- 700,000 a year are needed of a small stop that sits on a toy's cross-shaped axle and keeps wheels, beams and skids in their places along it.
- The axle is 4.75 mm across its ribs, and each rib is 1.85 mm thick. The stop must turn with it and stay put by itself.
- Tightest place, measured along the axle from a beam's face at 0: the wheel's hub begins at 4.2 mm. The beam's hole is 4.85 mm, with a recess 6.2 mm across in the face.
- Load: up to 7 N along the axle, when the robot is pushed sideways and one wheel leans on the stop.
- Children push it on and pull it off with their fingers, many times, in dry rooms.

The gap is 4.2 mm, so the bush is 3.8 mm long and leaves 0.4 mm of play for the wheel. It has to bridge the beam's 6.2 mm recess; flanges of 7.4 mm bear on the rim around it.

A cross hole of 4.7 mm with 1.8 mm slots is 0.05 mm tighter than the axle. That gives the grip, and the slots make the bush turn with it. Ordinary moulding strays by about 0.05 mm, which can use up the whole grip, so the moulds of bush and axle must be corrected until these faces hold ±0.02 mm; at worst 0.01 mm of grip is then left in the middle. The hole is tightest in the middle and opens at 0.6° to both ends, so it starts easily from either side.

Between the flanges, each 1.2 mm wide, the waist drops to 6.6 mm. A fingernail finds the groove, and the wall stays thick enough to fill.

The bush is injection moulded in ABS. It lies in the parting, two slides meet in the cross hole, and the gate sits on a flange's edge, off the faces that bear.

CAD program (OpenSCAD, mm):

```openscad
// Half bush. X runs along the axle; the origin is the bush's middle, 2.1 mm from the beam's face when the bush stands midway in its gap.

$fn = 96;

PITCH = 8;
BEAM_T = 7.8;
CROSS_D = 4.7;
CROSS_RIB = 1.8;
BUSH_D = 7.4;
BUSH_WAIST_D = 6.6;
BUSH_FLANGE = 1.2;
END_PLAY = (PITCH - BEAM_T) / 2;
HALF_BUSH_L = PITCH / 2 - 2 * END_PLAY;
DRAFT = 0.6;
ALONG_X = [0, 90, 0];
eps = 0.01;

// Half of a drafted section: tight at y = 0, opening toward both ends.
module drafted(width, length) {
    end = length / 2;
    tight = width / 2;
    open = tight + end * tan(DRAFT);
    polygon([[0, -end], [open, -end], [tight, 0], [open, end], [0, end]]);
}

module cross_hole(length) {
    intersection() {
        rotate_extrude() drafted(CROSS_D, length);
        for (a = [0, 90])
            rotate([90, 0, a])
                linear_extrude(2 * CROSS_D, center = true)
                    for (side = [0, 1])
                        mirror([side, 0]) drafted(CROSS_RIB, length);
    }
}

// A bush's outside along X: a waist between two flanges.
module spool(length) {
    end = length / 2;
    flange = BUSH_D / 2;
    waist = BUSH_WAIST_D / 2;
    rotate(ALONG_X)
        rotate_extrude()
            polygon([
                [0, end], [flange, end], [flange, end - BUSH_FLANGE],
                [waist, end - BUSH_FLANGE - 0.3], [waist, BUSH_FLANGE + 0.3 - end],
                [flange, BUSH_FLANGE - end], [flange, -end], [0, -end]
            ]);
}

length = HALF_BUSH_L;

difference() {
    spool(length);
    rotate(ALONG_X) cross_hole(length + 2 * eps);
}
```
